- Back half of a sealed charger module that slides down onto a wall plate. Outdoors; 100,000 a year.
- Datum (x, y, z), mm: centre line, charger's foot, wall.
- Plate: deck z 27; side hooks x 72.2–76.3, underside z 30.4, closed below at y 76, then every 24.5 to 174. Catch tooth x 73–79, y 204. Padlock shackle (4) at y 231.5, z 34, beside a staple ending at x −59.5.
- Front half: joint z 49, corners (±72, 212), (±72, 57.5), (0, 1.4, R43); foam 3 × 3; screws (±51, 35.5), (±76.5, 118), (±48, 216.5).
- Board: back z 34, screws (±62, 73), (±62, 202).
- Five 6 mm pins: pitch 17.5, y 154, collars z 32.2, O-rings 6 × 1.5.
- Keep drips off terminal housing: x ±45.3, y 108–176, z 26.5.
- Lower cable's clamp: within x ±22, up to y 61 and z 33.
- Socket's back edge (y 40, z 43): 80 N push, 45° up toward the wall. Tug: 177 N outward, 177 N down.

This shell seals the module's back and carries it on the wall. It is moulded in flame-retardant PC, with 2.2 mm walls.

- **Lugs:** ten, each 10 × 3 mm, slide under the hooks. If the lowest pair took the whole outward pull, each would see 88 N on a 2.7 mm lever: 88 × 2.7 / 15 ≈ 16 MPa, where PC yields near 60. Ramps at their lower ends draw the module in, and the hooks' closed ends take the downward pull.
- **Catch:** a strike beside the upper right corner stops it from sliding up.
- **Seals:** the 3 mm foam lies in a 2 mm groove, squeezed by 33%. Pin glands of 8.4 mm squeeze the O-rings by 20%. Board screws enter blind bosses, so only the pins pierce the back.
- **Plug push:** two ribs with 45° faces stand behind the socket's back edge.
- **Back:** a tunnel clears the cable, and a gabled hood 3 mm deep leads drips round the terminal housing.
- **Padlock:** a prong with a 5.2 mm hole stands beside the staple.

CAD program (build123d, mm):

```python
"""Rear shell."""

from functools import cache
from math import radians, tan
from build123d import *

WALL = 2.5
DRAFT = 1
DEEP_DRAFT = 1.5
RIB_DRAFT = 0.6
PILOT_29 = 2.3
DECK = 27
VENT_PITCH = 24.5
RIB_Y = [88 + k * VENT_PITCH for k in range(5)]
LUG_Y = [y - 7 for y in RIB_Y]
LUG_X = 76
LUG_L = 10
LUG_T = 3
STRIKE_Y = 201.5
STRIKE_L = 4.5
PADLOCK_X, PADLOCK_Y, PADLOCK_Z, PADLOCK_D = -59.5, 231.5, 34, 5.2  # for a 4 shackle on a padlock 56 tall
CATCH_X = 77
LOWER_SADDLE_Y = 56
POLE_PITCH = 17.5
PIN_Y = 154
PINS = [((k - 2) * POLE_PITCH, PIN_Y) for k in range(5)]
PIN_D = 6
COLLAR_T = 1.8
HOUSING_Y = PIN_Y - 12
HOUSING_L = 67
SHELL = 2.2
BACK = DECK + 0.2
SEAM = 49
FLANGE = 3
FLANGE_T = 2.5
MODULE_X, MODULE_TOP = 72, 212
MODULE = [(0, 1.4, 43), (MODULE_X, 57.5, 8), (MODULE_X, MODULE_TOP, 8)]
SHELL_SCREWS = [(s * x, y) for s in (-1, 1) for x, y in ((51, 35.5), (76.5, 118), (48, 216.5))]
TUNNEL_X, TUNNEL_Z, HOOD = 24, 34, [(47.6, 100, 0), (47.6, 178.5, 4), (0, 186, 0)]
GROOVE_W = 3.2
GROOVE_H = 2
POWER_Z = 34
POWER_SCREWS = [(x, y) for x in (-62, 62) for y in (73, 202)]
SPRUE_PIP = (0, 90)
SOCKET = Pos(0, 27, 88) * Rot(45, 0, 0)
WELL_DEPTH = 35.5
SOCKET_L = WELL_DEPTH + WALL
UP = (Align.CENTER, Align.CENTER, Align.MIN)
CUT = Mode.SUBTRACT


def front(z):
    return Plane.XY.offset(z)


def rear(z):
    """A sketch plane that looks at the wall."""
    return Plane((0, 0, z), x_dir=(-1, 0, 0), z_dir=(0, 0, -1))


def both(half):
    return half + [(-x, y, r) for x, y, r in reversed(half) if x]


def rounded(corners, inset=0):
    with BuildSketch() as outline:
        Polygon(*[c[:2] for c in corners], align=None)
        for x, y, r in corners:
            if r:
                fillet(outline.vertices().sort_by_distance((x, y))[0], r)
        if inset:
            offset(amount=-inset, kind=Kind.INTERSECTION)
    return outline.sketch


def post(points, d, z0, z1, mode=Mode.ADD):
    """Drafted bosses or cored holes, d across at z0 and narrowing toward z1."""
    with Locations(*[Pos(x, y, z0) * Rot(180 * (z1 < z0), 0, 0) for x, y in points]):
        Cone(d / 2, d / 2 - abs(z1 - z0) * tan(radians(RIB_DRAFT)), abs(z1 - z0), align=UP, mode=mode)


def bore(points, d, z0, z1):
    with Locations(*[(x, y, (z0 + z1) / 2) for x, y in points]):
        Cylinder(d / 2, abs(z1 - z0), mode=CUT)


def pad(x0, x1, y0, y1, z0, z1, mode=Mode.ADD, pair=False, taper=DRAFT, r=0):
    """A drafted rib or pocket that narrows from z0 toward z1, with edges of radius r; a pair has its mirror image on the left."""
    base = Plane(((x0 + x1) / 2, (y0 + y1) / 2, z0), x_dir=(1, 0, 0), z_dir=(0, 0, z1 - z0))
    block = Solid.extrude_taper(Face.make_rect(x1 - x0, y1 - y0, base), (0, 0, z1 - z0), taper)
    if r:
        block = block.fillet(r, block.edges().sort_by(Axis(base.origin, base.z_dir))[4:])
    add([block, block.mirror(Plane.YZ)] if pair else block, mode=mode)


def square_edges(part):
    """The edges at which the skin turns by more than 60 degrees."""
    normals = {}
    for face in part.faces():
        for edge in face.edges():
            normals.setdefault(edge, []).append(face.normal_at(edge @ 0.5))
    return part.edges().filter_by(lambda edge: normals[edge][0].get_angle(normals[edge][-1]) > 60)


def module_band(width):
    """A band along the middle of the seam."""
    middle = (SHELL - FLANGE) / 2
    return rounded(both(MODULE), middle - width / 2) - rounded(both(MODULE), middle + width / 2)


def seam_flange():
    with BuildSketch() as outline:
        add(rounded(both(MODULE), -FLANGE))
        with Locations(*SHELL_SCREWS):
            Circle(3.4)
        for amount in (4, -4):  # blends the ears into the flange
            offset(amount=amount)
    return outline.sketch


def flange_root(shell, z):
    return shell.faces().filter_by(Plane.XY).filter_by_position(Axis.Z, z - 0.1, z + 0.1)[0].inner_wires().edges()


def off_seam(edges):
    return edges.filter_by(lambda edge: all(abs(end.Z - SEAM) > 0.1 for end in edge.vertices()))


@cache
def rear_body(inset):
    with BuildPart() as body:
        with BuildSketch(rear(SEAM)):
            add(rounded(both(MODULE), inset))
        extrude(amount=SEAM - BACK - inset, taper=DEEP_DRAFT)
        split(bisect_by=Plane((0, 27, BACK), z_dir=(0, 1, 1)).offset(inset))  # clears the cables
        split(bisect_by=Plane((0, MODULE_TOP - 12, BACK), z_dir=(0, -0.4, 1)).offset(inset))
        fillet(off_seam(body.edges()), 1.5 * SHELL - inset)
        pad(-TUNNEL_X - inset, TUNNEL_X + inset, 0, LOWER_SADDLE_Y + 6 + inset, BACK - 1, TUNNEL_Z + inset, CUT, r=SHELL / 2 + inset)
        if inset:
            fillet(off_seam(square_edges(body.part)), SHELL / 2)
    return body.part


floor, seat = BACK + SHELL, POWER_Z - COLLAR_T
notch = (SOCKET * Pos(0, -22.5, -SOCKET_L - WALL)).position
root = Plane.YZ.offset(MODULE_X - 4.5)
with BuildPart() as lugs:  # their ramps draw the module under the hooks
    with BuildSketch(root):
        with Locations(*[(y - LUG_L / 2, BACK) for y in LUG_Y]):
            Polygon((0, 0), (LUG_L, 0), (LUG_L, LUG_T), (3, LUG_T), (0, LUG_T - 1.3), align=None)
    extrude(amount=LUG_X - root.origin.X, taper=RIB_DRAFT)
with BuildPart() as shell:
    add(rear_body(0))
    with BuildSketch(rear(SEAM)):
        add(seam_flange())
    extrude(amount=FLANGE_T + 1, taper=DRAFT)
    fillet(flange_root(shell, SEAM - FLANGE_T - 1), SHELL / 2)
    post(SHELL_SCREWS, 6.4, SEAM, SEAM - 8)
    add([lugs.part, lugs.part.mirror(Plane.YZ)])
    with BuildSketch(root):  # strike
        with Locations((STRIKE_Y, BACK + LUG_T / 2)):
            Rectangle(STRIKE_L, LUG_T)
    extrude(amount=CATCH_X + 0.4 - root.origin.X, taper=RIB_DRAFT)
    pad(PADLOCK_X + 0.2, PADLOCK_X + 3.6, MODULE_TOP - 4, PADLOCK_Y + 5.2, SEAM, BACK + 1.2)  # padlock prong
    with Locations(Pos(PADLOCK_X + 2, PADLOCK_Y, PADLOCK_Z) * Rot(0, 90, 0)):
        Cylinder(PADLOCK_D / 2, 6, mode=CUT)
    with BuildSketch(front(BACK)):  # gabled hood that leads water round the terminal housing
        add(rounded(both(HOOD)))
        add(rounded(both(HOOD), 1.4), mode=CUT)
        split(bisect_by=Plane.XZ.offset(HOUSING_L / 2 - HOUSING_Y), keep=Keep.BOTTOM)
    extrude(amount=-3, taper=DRAFT)
    post(POWER_SCREWS, 6.4, floor, BACK - 3)
    post([SPRUE_PIP], 4.3, BACK, BACK - 3)
    add(rear_body(SHELL), mode=CUT)
    with BuildSketch(front(SEAM)):
        add(module_band(GROOVE_W))
    extrude(amount=-GROOVE_H, mode=CUT)
    bore(SHELL_SCREWS, PILOT_29, SEAM - 8, SEAM)
    post(POWER_SCREWS, 6.4, floor, POWER_Z)
    bore(POWER_SCREWS, PILOT_29, BACK - 1.7, POWER_Z)
    post(PINS, 12, floor, seat)
    bore(PINS, PIN_D + 2.4, seat - 2.1, seat)  # O-ring glands
    post(PINS, PIN_D + 0.3, seat, BACK, CUT)
    for x in (-18, 18):  # cradle that takes the push of the plug
        pad(x - 1.1, x + 1.1, notch.Y - 4, notch.Y + 7, TUNNEL_Z + SHELL, notch.Z + 5)
        with Locations(Pos(x, notch.Y, notch.Z) * Rot(45, 0, 0)):
            Box(4, 12, 8, align=(Align.CENTER, Align.MIN, Align.MIN), mode=CUT)
        with Locations((x, notch.Y - 4, notch.Z + 2.5)):
            Box(4, 4, 4, align=UP, mode=CUT)

result = shell.part
```
